- Presses a rubber roller on a coil of strap and guides the strap as it leaves.
- Datum: the arm's pivot axis, horizontal, and the cart's upright plane; forward is positive.
- Boss: 13.5 mm in diameter; the arm joins it at +62 mm.
- Roller: 23 mm outside, 6 mm bore, 97 mm long, from +70 to +167 mm, centred 203 mm from the axis. It must not spin freely.
- Coil: up to 600 mm across, its axis 161 mm to the left and 321 mm below.
- Reel discs: faces at +45 mm and, on the narrowest coil, +185 mm. The arm swings between them.
- A spring hooks over the arm 96 mm from the axis.
- Strap: 13 mm wide, lying flat.
- Load: 30 N from the strap, in any swing position.
- Damp bays; 3,000 a year.

One rod can be arm, roller axle and strap guide, so I form it on a wire bender from 6.35 mm S355. The strap's pull gives 30 N x 196 mm = 5.9 N·m at the boss, or 235 MPa, 260 with twist. A 5 mm rod would reach 480 MPa and yield.

The rod runs to 105 mm from the axis, cranks by 34 degrees, and after another 107 mm turns forward as the roller's bar. It then returns as a loop, 27 mm high between centres. Between roller and upper bar this leaves a slot of 12 x 97 mm for the strap. The crank holds the upper bar 15 mm off a 600 mm coil; a straight arm would leave 7 mm.

The loop clears the discs by 14 mm behind and 7 mm in front. All bends share one 8 mm centreline radius. The roller, a tight fit, goes on before the last two bends.

CAD program (FreeCAD, mm):

```python
"""Brake arm. The pivot axis is z, pointing forward; z = 0 lies 62 mm in front of the cart's upright plane, where the arm joins its boss."""

import math

import FreeCAD as App
import Part
from FreeCAD import Vector

NOSE_D = 13.5
ARM_D = 6.35
ARM_R = 8
ARM_UPPER, ARM_LOWER, ARM_CRANK, LOOP_W, LOOP_H = 105, 107, 34, 113, 27
CRANK = math.radians(ARM_CRANK)
ALONG = Vector(math.cos(CRANK), -math.sin(CRANK), 0)
ACROSS = Vector(math.sin(CRANK), math.cos(CRANK), 0)
ARM_END = Vector(ARM_UPPER, 0, 0) + ALONG * ARM_LOWER


def rounded_wire(points, radius):
    """Open polyline through the points, with an arc at every inner corner."""
    edges = []
    start = points[0]
    for before, corner, after in zip(points, points[1:], points[2:]):
        back = (before - corner).normalize()
        ahead = (after - corner).normalize()
        half = back.getAngle(ahead) / 2
        setback = radius / math.tan(half)
        arc_start = corner + back * setback
        arc_middle = corner + (back + ahead).normalize() * (radius / math.sin(half) - radius)
        arc_end = corner + ahead * setback
        edges.append(Part.LineSegment(start, arc_start).toShape())
        edges.append(Part.Arc(arc_start, arc_middle, arc_end).toShape())
        start = arc_end
    edges.append(Part.LineSegment(start, points[-1]).toShape())
    return Part.Wire(edges)


def arm_path():
    """From the boss over the crank, along the roller's bar and back round the loop that guides the strap."""
    top, out = ARM_END - ALONG * LOOP_H, Vector(0, 0, LOOP_W)
    lap = ACROSS * (ARM_D + 0.1) + Vector(0, 0, -1)  # the loop's end laps the arm and is tack welded
    points = [
        Vector(NOSE_D / 2, 0, 0),
        Vector(ARM_UPPER, 0, 0),
        ARM_END,
        ARM_END + out,
        top + out,
        top + lap,
    ]
    return rounded_wire(points, ARM_R)


profile = Part.Wire([Part.Circle(Vector(NOSE_D / 2, 0, 0), Vector(1, 0, 0), ARM_D / 2).toShape()])
result = arm_path().makePipeShell([profile], True, False)
Part.show(result)
```
